The only control of a small robot vacuum is a triangular push button in its top panel. It works a switch on the board below and lets a lamp show through. Heights are from the panel's top face; positions are from the switch's axis.

- Panel: 1 mm thick. Its opening is an equilateral triangle of 33.2 mm side, corners rounded 1.7, centred 1 mm behind the switch's axis and pointing forward.
- A fixed deck lies at -3 mm and may stop the button. It ends 5 mm ahead of the switch's axis.
- The deck has a round guide of 3.25 mm on the switch's axis, from -3 to -6.5.
- The switch's stem ends at -8.5. It closes after 0.25 mm, at 1.6 N. It stands midway between two screws 28 mm apart, on an FR4 board 0.8 mm thick and 26 mm wide.
- The lamp is 7 mm behind the axis, on the board, and shines up through a 4 mm hole in the deck.
- The button lies flush at rest, can't fall out, and must not load the switch with a hard push beyond 0.7 mm.
- It is laid in from above before the panel goes on.
- 200,000 a year, indoor use.

The switch sits 8.5 mm down, so the button needs a long finger as well as a face. I mould both in one piece of ABS. The face is a triangle of about 32.2 mm side, which leaves 0.3 mm to the panel all round, and is 1 mm thick with a 1 mm rim.

A flange at the rim's foot reaches 1 mm under the panel and keeps the button in. It lies 0.3 mm below the panel, so the panel never presses the switch. Its underside is 0.7 mm above the deck. The switch closes at 0.25 and its stem goes hardly further, so a harder push bends the board, and the deck takes over only when that has given 0.45 mm. As a beam free to tilt at its screws (E 20,000 MPa, I 1.11 mm⁴) the board needs 0.45 x 48 x 20,000 x 1.11 / 28³ = 22 N for that, and up to four times as much if the screws hold it flat. The switch bears all of it: measure that force on the first samples, and buy a switch whose stem is rated above it.

The front 11 mm of the face overhang the deck. A push there tips the button on the switch's stem until its rear flange meets the panel, 11.6 mm behind the axis, and then levers the stem down. The button reaches the deck's edge only with the stem 1.0 x 11.6 / 16.6 - 0.3 = 0.4 mm down, so the switch, which needs 0.25, has closed before.

The plunger is a cross, 3 mm over arms 0.6 mm thick, with their corners rounded 0.25. It fills the round guide without a thick core, and 0.6 degrees of draft frees it from the mould. Arms of 1.1 mm would sink a visible face of 1 mm; at 0.6 of its thickness they hardly mark it. The draft leaves them 0.44 mm thick at the switch's stem, 2.3 mm² in all: the 22 N of a hard push presses them there with 10 MPa, and four times as much with 38, close under the 40 or so at which ABS yields. A 1 mm hole over the lamp is enough for a signal.

The model, in OpenSCAD:

```openscad
// Button. Heights (z) are above the floor, with the panel's top face at 50; +y is forward, and the switch's axis stands at x = 0, y = 42.

$fn = 96;

WALL = 1.0;
SLIM = 0.6;  // draft on posts, ribs and bores
HEIGHT = 50;
DECK_Z = 47;
SKIN = 1.0;
UNDER_Z = HEIGHT - SKIN;
BUTTON_Y = 41;
BUTTON_SIDE = 32.5;
BUTTON_CORNER = 1.5;
LAMP_Y = 35;
LAMP_HOLE = 1;
SWITCH_Y = 42;
SWITCH_H = 13;
PLUNGER_D = 3;
BUTTON_FLOAT = 0.3;  // free under the panel
BUTTON_TRAVEL = 0.7;  // down to the deck; the switch closes at 0.25
BOARD_T = 0.8;
BOARD_Z = 27.7;
CHAMFER = 0.2;
eps = 0.01;

function lean(height, draft) = height * tan(draft);

module slab(z0, z1) {
    translate([0, 0, z0]) linear_extrude(z1 - z0) children();
}

module oblong(w, l, r, inset = 0) {
    offset(r = r - inset) square([w - 2 * r, l - 2 * r], center = true);
}

module button_outline(inset) {
    r = max(BUTTON_CORNER - inset, 0.4);
    reach = 2 * (BUTTON_SIDE / sqrt(12) - inset - r);
    translate([0, BUTTON_Y])
        hull()
            for (turn = [90, 210, 330])
                translate(reach * [cos(turn), sin(turn)]) circle(r);
}

// An upright arm that narrows from z0 down to z1.
module plunger_arm(w, l, r, z0, z1, draft) {
    hull() {
        slab(z0, z0 + eps) oblong(w, l, r);
        slab(z1, z1 + eps) oblong(w, l, r, lean(z0 - z1, draft));
    }
}

foot_z = DECK_Z + BUTTON_TRAVEL;
flange_z = UNDER_Z - BUTTON_FLOAT;

difference() {
    union() {
        hull() {
            slab(foot_z, HEIGHT - CHAMFER) button_outline(0.1);
            slab(HEIGHT - eps, HEIGHT) button_outline(0.1 + CHAMFER);
        }
        slab(flange_z - WALL, flange_z) button_outline(-1.2);  // flange under the panel
    }
    slab(foot_z - eps, UNDER_Z) button_outline(0.1 + WALL);
    translate([0, LAMP_Y, UNDER_Z - eps]) cylinder(d = LAMP_HOLE, h = SKIN + 2 * eps);
}

// cross-shaped plunger, its arms thin enough not to sink the face
translate([0, SWITCH_Y, 0])
    for (turn = [0, 90])
        rotate([0, 0, turn])
            plunger_arm(PLUNGER_D, 0.6, 0.25, UNDER_Z, BOARD_Z + BOARD_T + SWITCH_H, SLIM);
```
